- Blade in a motor's fixed ring that rides on the rotor and seals one pocket from the next.
- Radii are from the rotor's axis.
- Rotor: rim at 88.9, crossed by 16 slots 4.8 wide. The blade must not drop into them.
- Rotor vanes pass beneath: crown 0.31 high, 9 tip radius. The blade may yield to them, but not so far that a whole crown can enter its slot.
- Ring: slot 6.2 wide with its floor at 101.3; mouth at 89.15.
- Two springs behind it, seated at 116, 20 long when free, 9 N/mm each. At least 80 N in all is wanted.
- Side plates 76.2 apart, about 0.1 of play.
- 207 bar from either side, oil to 80 °C.
- Six per motor: 3,600 a year.

The rotor's slots set the thickness. At 6.1 mm the blade bridges a 4.8 mm slot, and with a 12 mm tip radius it dips only 0.27 mm as one goes by. The rounded tip then rides out again over the slot's edge.

Height settles both the lift and the spring force. At 12 mm the back stands at radius 100.9, so the slot's floor stops the blade after 0.4 mm. A rotor vane can then follow only about 0.2 mm past the mouth, less than its 0.31 mm crown. The springs are squeezed from 20 to 15.1 mm and give about 88 N together.

It is a plain blade with no notches, since the springs bear on its flat back. I cut it from O1 tool steel plate by laser, harden it, and grind faces, ends, tip and back. The back is ground too because it sets the lift.

The part in CadQuery (millimetres):

```python
"""Stator vane. Its tip lies at x = 0, which is radius 88.9 in the motor; x points to the rotor's axis."""

import math
import cadquery as cq

STATOR_L = 76.2
END_PLAY = 0.1
ROTOR_L = STATOR_L - END_PLAY
STATOR_VANE_T = 6.1
STATOR_VANE_H = 12
STATOR_TIP_R = 12
height = STATOR_VANE_H
thickness = STATOR_VANE_T
tip_r = STATOR_TIP_R

# x where the tip arc meets the sides of the vane
tip_x = math.sqrt(tip_r**2 - (thickness / 2) ** 2) - tip_r

result = (
    cq.Workplane("XY")
    .moveTo(-height, -thickness / 2)
    .lineTo(tip_x, -thickness / 2)
    .threePointArc((0, 0), (tip_x, thickness / 2))
    .lineTo(-height, thickness / 2)
    .close()
    .extrude(ROTOR_L / 2, both=True)
)
```
